This wheel takes the third reduction, 3:1, in a thin servo's gear train. A nine-tooth pinion drives it: module 0.3, 25° pressure angle, profile shift +0.6, centres 5.4 mm apart.

The wheel must turn as one with an eight-tooth steel pinion of the same module, angle and shift. That pinion's teeth are ground down to 2.74 mm diameter over the first 0.7 mm from its lower face, and its root diameter is 2.01 mm. From the same face, other wheels sweep past below -0.2 mm and above +0.9 mm. A 3.24 mm pinion idles on the same shaft with its end against that face, so the wheel must not stand out below it. The chamber is 9.04 mm wide, centred on the shaft.

At peak the wheel passes on 0.093 N m, at up to 1,400 rpm when unloaded, in grease. It has to run true, since the teeth are small. We need 3,000 a year.

Three to one from nine teeth is 27 teeth. The pinion's +0.6 shift is answered with -0.6, which keeps the 5.4 mm centres and makes the wheel 8.34 mm across, 0.35 mm clear of each chamber wall.

The ground length of the pinion sets the 0.7 mm thickness, which ends flush with the pinion's lower face and leaves 0.2 mm to the wheels on both sides. The rim load is 0.093 / 0.00405 = 23 N.

A plain round press fit that short is a poor way to carry torque, so the bore is toothed. Eight round lands at 2.725 mm grip the ground tips with 0.015 mm of press and centre the wheel. The flanks follow the pinion's involutes with 0.004 mm of room and act as keys, at about 50 MPa.

The wheel is turned, broached, hobbed and case hardened in 16MnCr5. The bore can move by 0.015 mm in hardening, as much as the whole press, so the pinions' tips are ground to suit each batch of wheels. The teeth are thinned by 0.015 mm to run free.

The part in CadQuery (millimetres):

```python
"""Middle wheel."""

import math
import cadquery as cq


class Gear:
    def __init__(self, teeth, shift, face, backlash):
        self.teeth = teeth
        self.shift = shift
        self.face = face
        self.backlash = backlash


MODULE = 0.3
PRESSURE_ANGLE = 25
SHIFT = 0.6
FREE, CLOSE, MATCHED = 0.015, 0.008, 0.006  # off the thickness of a gear's teeth, for backlash
TOPPING = 0.12  # off the pinions' diameter, so that their teeth keep a land
WHEEL_GAP = 0.2
FIRST_WHEEL_Z = -0.3
FIRST_WHEEL = Gear(21, -SHIFT, 0.5, FREE)
SECOND_WHEEL = Gear(28, -SHIFT, 0.5, FREE)
MIDDLE_WHEEL = Gear(27, -SHIFT, 0.7, FREE)
LAST_WHEEL = Gear(28, -SHIFT, 1.8, CLOSE)
OUTPUT_WHEEL = Gear(28, -SHIFT, 3.3, MATCHED)
WHEELS = [FIRST_WHEEL, SECOND_WHEEL, MIDDLE_WHEEL, LAST_WHEEL, OUTPUT_WHEEL]
WHEEL_Z = [FIRST_WHEEL_Z + sum(w.face + WHEEL_GAP for w in WHEELS[:k]) for k in range(len(WHEELS))]
LONG_PINION = Gear(8, SHIFT, WHEEL_Z[4] - WHEEL_Z[2], CLOSE)
STUB_CUT = 0.25  # off a pinion's teeth where its wheel is pressed on
STUB_CLEAR = 0.1  # over the pinion's root, clear of its fillets
FLANK_PLAY = 0.004  # a side: the wheel grips the ground lands only, and the flanks key it
PRESS = 0.015


def polar(r, angle):
    return (r * math.cos(math.radians(angle)), r * math.sin(math.radians(angle)))


def tip_d(gear):
    return MODULE * (gear.teeth + 2 + 2 * gear.shift) - (TOPPING if gear.shift > 0 else 0)


def root_d(gear):
    return MODULE * (gear.teeth - 2.5 + 2 * gear.shift)


def stub_d(pinion):
    return tip_d(pinion) - 2 * STUB_CUT


def half_tooth(gear, r):
    """Half the angle that an involute tooth spans at radius r."""
    alpha = math.radians(PRESSURE_ANGLE)
    pitch_d = MODULE * gear.teeth
    thickness = MODULE * (math.pi / 2 + 2 * gear.shift * math.tan(alpha)) - gear.backlash
    roll = math.acos(min(pitch_d / 2 * math.cos(alpha) / r, 1))
    return math.degrees(thickness / pitch_d + math.tan(alpha) - alpha - math.tan(roll) + roll)


def gear_outline(gear):
    """Involute spur teeth, with one tooth on +X."""
    root, tip, pitch = root_d(gear) / 2, tip_d(gear) / 2, 360 / gear.teeth
    base = MODULE * gear.teeth / 2 * math.cos(math.radians(PRESSURE_ANGLE))
    radii = [base + (tip - base) * share for share in (0, 0.1, 0.3, 0.6, 1)]
    foot = half_tooth(gear, base)
    outline = cq.Workplane("XY").moveTo(*polar(root, -foot))
    for k in range(gear.teeth):
        middle = k * pitch
        rising = [polar(r, middle - half_tooth(gear, r)) for r in radii]
        falling = [polar(r, middle + half_tooth(gear, r)) for r in reversed(radii)]
        outline = (
            outline.lineTo(*rising[0])
            .spline(rising[1:], includeCurrent=True)
            .threePointArc(polar(tip, middle), falling[0])
            .spline(falling[1:], includeCurrent=True)
            .lineTo(*polar(root, middle + foot))
            .threePointArc(polar(root, middle + pitch / 2), polar(root, middle + pitch - foot))
        )
    return outline.close()


def stub_slots(pinion):
    """The slots of a wheel's toothed bore, each as its rising flank, its land and its falling flank."""
    inner, outer = root_d(pinion) / 2 + STUB_CLEAR, (stub_d(pinion) - PRESS) / 2
    flank = [(r, half_tooth(pinion, r) + math.degrees(FLANK_PLAY / r)) for r in (inner + (outer - inner) * k / 5 for k in range(6))]
    slot = [[(r, -half) for r, half in flank], [(outer, share * flank[-1][1]) for share in (-0.5, 0, 0.5)], flank[::-1]]
    return [[[polar(r, n * 360 / pinion.teeth + angle) for r, angle in side] for side in slot] for n in range(pinion.teeth)]


def toothed_bore(pinion):
    """Involute flanks that follow the pinion's shortened teeth, and round lands that centre the wheel on them."""
    slots = stub_slots(pinion)
    bore = cq.Workplane("XY").moveTo(*slots[0][0][0])
    for (rising, land, falling), following in zip(slots, slots[1:] + slots[:1]):
        bore = (
            bore.spline(rising[1:], includeCurrent=True)
            .threePointArc(land[1], falling[0])
            .spline(falling[1:], includeCurrent=True)
            .lineTo(*following[0][0])
        )
    return bore.close()


pinion = LONG_PINION
gear = MIDDLE_WHEEL

wheel = gear_outline(gear).extrude(gear.face).cut(toothed_bore(pinion).extrude(gear.face))

result = wheel
```
